The rotating centre of an AGV drive wheel has to carry 9.8 kN, with 2.5 kN sideways at the tyre, and take up to 288 N·m, when braked, from two rows of planets inside it. Its datum is the wheel's middle plane: two bearings, 100 × 125 × 13, begin 18.5 mm to either side, followed by seals of Ø125 × 5 from 32 to 37, with standing plates at 38; both planet rows lie within 17.5 mm of the middle, each with three 27-tooth gears of module 1.5 on radius 33.75. The wheel's rim has a Ø138 bore through a web 8 mm to each side, eight M8 screws on Ø153 and a band of Ø172 inside, and must come off towards one side while the bearings stay in place; 400 hubs a year, running in grease.

The planets reach out to a pitch radius of 33.75 + 20.25 = 54 mm, which means 72 internal teeth of module 1.5. One toothing, 35 mm long, serves both rows, so a single broaching does.

I turn the hub from thick 42CrMo4 tube, induction-harden the teeth and grind the bearing seats and the pilot.

- **Bearings:** the outer rings turn with the hub under a load that stands still, so they are pressed into Ø124.96. Ø118 shoulders stop them. The wall there is 6.5 mm.
- **Rim:** a Ø168 × 14 mm flange stands on one side of the web only. The rim slides off the other way over the Ø137.94 pilot, and the bearings stay shut in.
- **Screws:** the M8 threads go through the flange, 14 mm long. The flange keeps 2 mm inside the rim's band.
- **Length:** the ends stop at 37 mm, 1 mm from the standing plates.

The model, in CadQuery:

```python
"""Hub."""

import math
import cadquery as cq

LEAD = 0.5  # lead-in chamfer of seats and spigots
PILOT_PLAY = 0.06
WEB_HALF = 8
HUB_D, HUB_HALF, FLANGE_D, FLANGE_T, WHEEL_PCD, WHEEL_SCREWS = 138, 37, 168, 14, 153, 8
WHEEL_BEARING, BEARING_AT = (100, 125, 13), 18.5  # 61820; its inner side
HUB_SHOULDER = 118
HUB_TEETH_HALF = 17.5
HUB_M = 1.5
ANNULUS_TEETH = 72
HUB_BACKLASH = 0.06
ANNULUS_TIP = HUB_M * (ANNULUS_TEETH - 2)
WHEEL_BORE = WHEEL_BEARING[1] - 0.04


def polar(r, angle):
    return r * math.cos(math.radians(angle)), r * math.sin(math.radians(angle))


def circle_of(d, count, start=0):
    return [polar(d / 2, start + 360 * k / count) for k in range(count)]


def corners(section):
    """A half section (diameter, z, chamfer) as points (radius, z)."""
    points, out = [cq.Vector(p[0] / 2, p[1]) for p in section], []
    for k, (p, given) in enumerate(zip(points, section)):
        ends = [p + (points[j % len(points)] - p).normalized() * given[2] for j in (k - 1, k + 1)] if len(given) > 2 else [p]
        out += [(e.x, e.y) for e in ends]
    return out


def flank(module, teeth, backlash, root, tip, steps=2, angle=20):
    """Radius and half angle of an involute tooth, from its root to its tip."""
    pressure, r = math.radians(angle), module * teeth / 2
    base = r * math.cos(pressure)
    half = (module * math.pi / 2 - backlash) / (2 * r) + math.tan(pressure) - pressure
    first, last = (math.sqrt((v / base) ** 2 - 1) for v in (root, tip))
    rolls = [first + (last - first) * math.sqrt(k / steps) * (0.5 + 0.5 * math.sqrt(k / steps)) for k in range(steps + 1)]
    return [(base * math.hypot(1, t), math.degrees(half - t + math.atan(t))) for t in rolls]


def gear(module, teeth, backlash, addendum, dedendum, low, high):
    """Involute teeth, one of them on +x; cut out of the hub, they leave its tooth gaps, and the hub's bore trims the tips of its own teeth."""
    r = module * teeth / 2
    side = flank(module, teeth, backlash, r - dedendum * module, r + addendum * module)
    (root, root_angle), (tip, _) = side[0], side[-1]
    outline = cq.Workplane("XY", origin=(0, 0, low)).moveTo(*polar(root, -root_angle))
    for k in range(teeth):
        mid = 360 * k / teeth
        rise, fall = ([polar(v, mid + way * a) for v, a in side] for way in (-1, 1))
        outline = (
            outline.threePointArc(rise[1], rise[2])
            .threePointArc(polar(tip, mid), fall[2])
            .threePointArc(fall[1], fall[0])
            .threePointArc(polar(root, mid + 180 / teeth), polar(root, mid + 360 / teeth - root_angle))
        )
    return outline.close().extrude(high - low)


WHEEL_SCREWS_AT = circle_of(WHEEL_PCD, WHEEL_SCREWS)
HUB_SECTION = [(WHEEL_BORE, -HUB_HALF, LEAD), (HUB_D, -HUB_HALF, LEAD), (HUB_D, -WEB_HALF - FLANGE_T), (FLANGE_D, -WEB_HALF - FLANGE_T, LEAD), (FLANGE_D, -WEB_HALF, LEAD),
               (HUB_D - PILOT_PLAY, -WEB_HALF), (HUB_D - PILOT_PLAY, HUB_HALF, 1), (WHEEL_BORE, HUB_HALF, LEAD), (WHEEL_BORE, BEARING_AT), (HUB_SHOULDER, BEARING_AT),
               (HUB_SHOULDER, HUB_TEETH_HALF), (ANNULUS_TIP, HUB_TEETH_HALF, LEAD), (ANNULUS_TIP, -HUB_TEETH_HALF, LEAD), (HUB_SHOULDER, -HUB_TEETH_HALF), (HUB_SHOULDER, -BEARING_AT),
               (WHEEL_BORE, -BEARING_AT)]

hub = cq.Workplane("XZ").polyline(corners(HUB_SECTION)).close().revolve(360, (0, 0, 0), (0, 1, 0))

# tapped through
screws = cq.Workplane("XY", origin=(0, 0, -WEB_HALF)).pushPoints(WHEEL_SCREWS_AT).circle(8 / 2).extrude(-FLANGE_T)
hub = hub.cut(screws)

hub = hub.cut(gear(HUB_M, ANNULUS_TEETH, -HUB_BACKLASH, 1.25, 1.1, -BEARING_AT, BEARING_AT))

result = hub
```
